This propeller lifts a quarter of a 47 g toy quadcopter. Two turn clockwise, seen from above, on each aircraft.
- Datum: front face of the motor, on its axis, mm.
- Shaft: 1.0 across, 5 long, plain.
- Motor sleeve: its top is at 1.2, with a 4.74 hole round the shaft. Nothing may rub there.
- Room: the nearest rotor axis is 60.7 away, and the top may reach 12.
- Thrust: 0.115 N in hover at about 20,000 rpm; twice that at 28,500 rpm.
- Torque available: 0.6 mN m continuous, 1.15 mN m peak.
- It is fitted and replaced by hand, and strikes furniture and fingers.
- The moulding shop's least wall for thin flexible plastics is 0.7.
- 400,000 a year.

With axes 60.7 mm apart, a 52 mm diameter leaves 8.7 mm between discs and uses most of the room. A larger disc hovers on less power. PP bends in a knock where a stiffer plastic would snap, and injection moulding forms hub and blades in one shot.

The pitch falls from 23° near the hub to 8° at the tip, because the tip moves faster. The chord is widest, 7.9 mm, at 13 to 16 mm radius. Most of the blade is 0.75 mm thick, just above the shop's least wall.

The bore is 0.96 mm, so it grips the 1 mm shaft by 0.04 mm. It ends on the shaft's tip, which sets the height. A 0.5 mm vent lets the air out as it is pushed on. The 4.2 mm neck runs in the sleeve's hole with about 0.3 mm round it, and the hub's shoulder stays 1.3 mm above the sleeve.

The model, in build123d:

```python
"""Propeller A. It is built from the lower end of its hub, at z = 0, which sits 0.9 above the motor's front face.
SLEEVE_TOP, MOTOR_TOP and HUB_Z are heights in the aircraft, where that face lies at 27.1."""

import functools
import math
from build123d import *

SLEEVE_TOP = 28.3
MOTOR_SHAFT_L = 5
MOTOR_TOP = SLEEVE_TOP - 1.2
HUB_R, HUB_H, HUB_BORE, HUB_VENT, HUB_Z, BLADE_Z = 2.45, 7, 0.96, 0.5, 28, 3.7
NECK_R, NECK_H = 2.1, 1.6  # runs free in the sleeve's hole; the hub's shoulder stays 1.3 above the sleeve
HUB_SEAT = MOTOR_TOP + MOTOR_SHAFT_L - HUB_Z  # the bore ends on the shaft's end
BLADE_ROWS = [  # radius, chord, pitch angle, thickness, as 0.7 is the least wall of a PP moulding here
    (1.5, 3.2, 25, 1.1), (4, 4.3, 23, 0.9), (7, 6.0, 20, 0.75), (10, 7.3, 17, 0.75), (13, 7.9, 15, 0.75), (16, 7.9, 13, 0.75), (19, 7.3, 11, 0.75),
    (21.5, 6.4, 10, 0.75), (23.5, 5.2, 9, 0.75), (24.9, 3.8, 8, 0.75), (25.7, 2.2, 8, 0.7), (26, 0.9, 8, 0.6)]
AEROFOIL = [(0.87, 0.7), (0.45, 1), (0, 1), (-0.5, 1), (-0.87, 0.72)]  # place along the chord, share of the thickness
CAMBER = 0.055


def pin(at, d, z0, z1, draft=0.5, edge=0, lead=0):
    """A round boss or core pin, d across at z0 and narrowing toward z1, where its edge may be rounded, or chamfered as a lead-in."""
    length, base = abs(z1 - z0), Plane((*at, z0), x_dir=(1, 0, 0), z_dir=(0, 0, z1 - z0))
    cone = Solid.make_cone(d / 2, d / 2 - length * math.tan(math.radians(draft)), length, base) if draft else Solid.make_cylinder(d / 2, length, base)
    tip = cone.edges().group_by(Axis.Z)[-1 if z1 > z0 else 0]
    return cone.fillet(edge, tip) if edge else cone.chamfer(lead, None, tip) if lead else cone


def blade_point(row, along, face=0):
    """A point of a blade's section: along runs from -1 at the trailing to 1 at the leading edge, face from -1 below to 1 above."""
    radius, chord, pitch, thick = row
    middle = along * chord / 2 * math.sin(math.radians(pitch)) + CAMBER * chord * (1 - along ** 2)
    return (radius, -along * chord / 2 * math.cos(math.radians(pitch)), BLADE_Z + middle + face * thick / 2)


@functools.cache
def make_propeller_a():
    """Turns clockwise, seen from above."""
    round_about = [*AEROFOIL[2::-1], (1, 0), *((along, -share) for along, share in AEROFOIL), (-1, 0), *AEROFOIL[:2:-1]]
    blade = Solid.make_loft([Wire([Edge.make_spline([blade_point(row, *p) for p in round_about], periodic=True, parameters=list(range(13)))]) for row in BLADE_ROWS])
    with BuildPart() as propeller:
        with BuildSketch(Plane.YZ) as hub:
            Polygon((0, 0), (NECK_R - 0.03, 0), (NECK_R, NECK_H), (HUB_R - 0.1, NECK_H + 0.15), (HUB_R, BLADE_Z - 1.3), (HUB_R, BLADE_Z + 1.3), (HUB_R - 0.15, HUB_H), (0, HUB_H), align=None)
            fillet(hub.vertices().group_by(Axis.Y)[-1].sort_by(Axis.X)[-1], 0.8)
        revolve(axis=Axis.Z)
        add([blade, blade.rotate(Axis.Z, 180)])
        Hole(HUB_VENT / 2)
        add([pin((0, 0), HUB_BORE, 0, HUB_SEAT, 0), pin((0, 0), 1.4, 0, 0.3, 40)], mode=Mode.SUBTRACT)  # pushed onto a 1 mm motor shaft
        add(pin((0, 0), 1.1, HUB_H, HUB_SEAT + 0.9, 2), mode=Mode.SUBTRACT)
    return propeller.part


result = make_propeller_a()
```
